- Links a robot's torso to its left upper arm. It swings with the shoulder's pitch, and the arm rolls in it from 15° inward to 165° outward.
- Datum: where the pitch axis (x) crosses the roll axis (y); x outward, y back, z up, in mm.
- Pitch horn, from the torso: x −20.4 to −18.9, arm pointing back. The torso's wall is at x −25.1.
- Roll horn, from the arm: y −17.6 to −19.1, arm pointing inward. Both horns are 1.5 thick, with a 7 hub and an M2 × 6 screw.
- Upper arm: y −17.2 to 18.8; its top corners sweep a radius of 13.1. Behind it, in line with the roll axis, stands an M2 screw with a shoulder 3 across, from y 17.8 to 21.3.
- Load: 0.051 N m from a loaded arm held out, 0.21 at a servo's stall.
- 50 a year.

The arm needs support at both ends of its roll axis, so the block is a fork: a web on the pitch horn and two cheeks round the arm. The front cheek is 4 mm thick, for the horn's pocket and the screw's head. The rear one is 3.3 mm and turns on the shoulder screw through a 1.9 mm web. Each clears the arm by 0.4 mm.

The web is 4 mm thick and its inner face lies at x −16.4, which leaves 3.3 mm to the arm's sweeping corners. Outward the fork is open, so the arm can rise to 165°.

Load on the arm bends the cheeks at the web. I print the block upright in PLA, so that the whole fork lies in each layer and no layer joint is pulled apart there. Crush ribs hold both horns without play, and ramps inside the cheeks' noses lead the arm in.

CAD program (CadQuery, mm):

```python
"""Left shoulder block."""

import math
import cadquery as cq

HUB_D = 7
HORN_UNDER = 31.8
HORN_TOP = 33.3
HORN_REACH = 13
HORN_TIP_D = 4
GAP = 0.4
LEAD_IN = 0.5
CLEAR_D = 2.4
HEAD_BORE_D = 4.6
HORN_FIT = 0.15
RIB_D, CRUSH, HORN_RIB_X = 2, 0.05, 11  # crush ribs, and how far each stands into what it grips
PIVOT_WALL = 4.6
HORN_SKIN, HORN_CHEEK, PIVOT_CHEEK, PIVOT_WEB = 1, 4, 3.3, 1.9
PIVOT_HOLE_D, PIVOT_BORE_D = 3.2, 5
FORK_RAMP, FORK_NOSE_WIDE = 1.5, 28  # the lead-in inside a fork's noses
BASE_Y = 14.2  # a servo's base from its link's middle: shaft forward
FRONT_CHEEK = (BASE_Y - HORN_UNDER - HORN_CHEEK, BASE_Y - HORN_UNDER)
REAR_CHEEK = (BASE_Y + PIVOT_WALL + GAP, BASE_Y + PIVOT_WALL + GAP + PIVOT_CHEEK)
EDGE = 0.6  # chamfer on the links' edges
BLOCK_IN, BLOCK_OUT, BLOCK_HIGH, BLOCK_WEB, BLOCK_CORNER = -20.4, 8.8, 26.4, 4, (8, 3.2)
FORE, AFT, OUT, IN = (0, -1, 0), (0, 1, 0), (1, 0, 0), (-1, 0, 0)
FORKS = {
    "shoulder pitch": cq.Plane((BLOCK_IN - HORN_UNDER, 0, 0), AFT, OUT),
    "shoulder roll": cq.Plane((0, BASE_Y, 0), IN, FORE),
}


def rod(d, z0, z1):
    return cq.Workplane("XY", origin=(0, 0, z0)).circle(d / 2).extrude(z1 - z0)


def horn_ribs():
    """Where the crush ribs stand: on both flanks of a horn's hub and of its tip."""
    slope = math.asin((HUB_D - HORN_TIP_D) / 2 / HORN_REACH)
    off = RIB_D / 2 - CRUSH
    flank = (HUB_D / 2 + off - HORN_RIB_X * math.sin(slope)) / math.cos(slope)
    return [(x, side * y) for side in (1, -1) for x, y in ((0, HUB_D / 2 + off), (HORN_RIB_X, flank))]


def horn_pocket(joint, nose=None):
    """The keyed pocket of a horn, with four crush ribs that leave it no play, and its screw's counterbore.
    A fork, whose cheeks end at nose from the axis, slides over the horn through a flared channel, and has a pivot hole in its other cheek."""
    half, seat, inside = HUB_D / 2 + HORN_FIT, HORN_TOP + HORN_SKIN, -PIVOT_WALL - GAP
    tip = HORN_TIP_D / 2 + HORN_FIT
    turn = math.acos((half - tip) / HORN_REACH)
    hub_x, hub_y = half * math.cos(turn), half * math.sin(turn)
    tip_x, tip_y = HORN_REACH + tip * math.cos(turn), tip * math.sin(turn)

    outline = (
        cq.Workplane("XY", origin=(0, 0, HORN_UNDER))
        .moveTo(hub_x, -hub_y)
        .lineTo(tip_x, -tip_y)
        .threePointArc((HORN_REACH + tip, 0), (tip_x, tip_y))
        .lineTo(hub_x, hub_y)
    )
    if nose:
        outline = (
            outline.tangentArcPoint((0, half), relative=False)
            .lineTo(-half, half)
            .lineTo(-10, half + 1.5)
            .lineTo(-10, -half - 1.5)
            .lineTo(-half, -half)
            .lineTo(0, -half)
            .tangentArcPoint((hub_x, -hub_y), relative=False)
        )
    else:
        outline = outline.threePointArc((-half, 0), (hub_x, -hub_y))

    ribs = (
        cq.Workplane("XY", origin=(0, 0, HORN_UNDER))
        .pushPoints(horn_ribs())
        .circle(RIB_D / 2)
        .extrude(HORN_TOP - HORN_UNDER)
    )
    pocket = (
        outline.close()
        .extrude(HORN_TOP - HORN_UNDER)
        .cut(ribs)
        .union(rod(CLEAR_D, HORN_TOP, seat))
        .union(rod(HEAD_BORE_D, seat, seat + 6))
    )
    if nose:
        pocket = pocket.union(rod(PIVOT_HOLE_D, inside, inside - PIVOT_WEB))
        pocket = pocket.union(rod(PIVOT_BORE_D, inside - PIVOT_WEB, inside - 8))
        # Lead-in ramps on both cheeks, and on the channel's floor
        for face, way, wide in ((HORN_UNDER, 1, FORK_NOSE_WIDE), (inside, -1, FORK_NOSE_WIDE), (HORN_TOP, 1, HUB_D)):
            ramp = (
                cq.Workplane("XZ")
                .polyline([(FORK_RAMP - nose, face), (-FORK_RAMP - nose, face), (-FORK_RAMP - nose, face + way * 2 * LEAD_IN)])
                .close()
                .extrude(wide / 2, both=True)
            )
            pocket = pocket.union(ramp)
    return cq.Workplane(obj=pocket.val().moved(cq.Location(FORKS[joint])))


def make_left_shoulder_block():
    half, (long, short) = BLOCK_HIGH / 2, BLOCK_CORNER
    corners = [
        (BLOCK_IN, -half),
        (BLOCK_OUT - long, -half),
        (BLOCK_OUT, short - half - 1),
        (BLOCK_OUT, half - short + 1),
        (BLOCK_OUT - long, half),
        (BLOCK_IN, half),
    ]
    shoulder = (
        cq.Workplane("XZ", origin=(0, FRONT_CHEEK[0], 0))
        .polyline(corners)
        .close()
        .extrude(FRONT_CHEEK[0] - REAR_CHEEK[1])
        .edges("|Y")
        .edges(">X")
        .fillet(short)
        .edges("|Y")
        .filter(lambda e: abs(e.Center().x - BLOCK_OUT + long) < 0.01)
        .fillet(long)
        .faces("|Y")
        .edges()
        .chamfer(EDGE)
    )
    opening = cq.Workplane("XY", origin=(BLOCK_IN + BLOCK_WEB, FRONT_CHEEK[1], 0)).box(
        BLOCK_OUT - BLOCK_IN - BLOCK_WEB, REAR_CHEEK[0] - FRONT_CHEEK[1], BLOCK_HIGH, centered=(False, False, True)
    )
    return (
        shoulder.cut(opening)
        .edges("|Z")
        .filter(lambda e: abs(e.Center().x - BLOCK_IN - BLOCK_WEB) < 0.01)
        .fillet(0.8)
        .cut(horn_pocket("shoulder pitch"))
        .cut(horn_pocket("shoulder roll", BLOCK_OUT))
    )


result = make_left_shoulder_block()
```
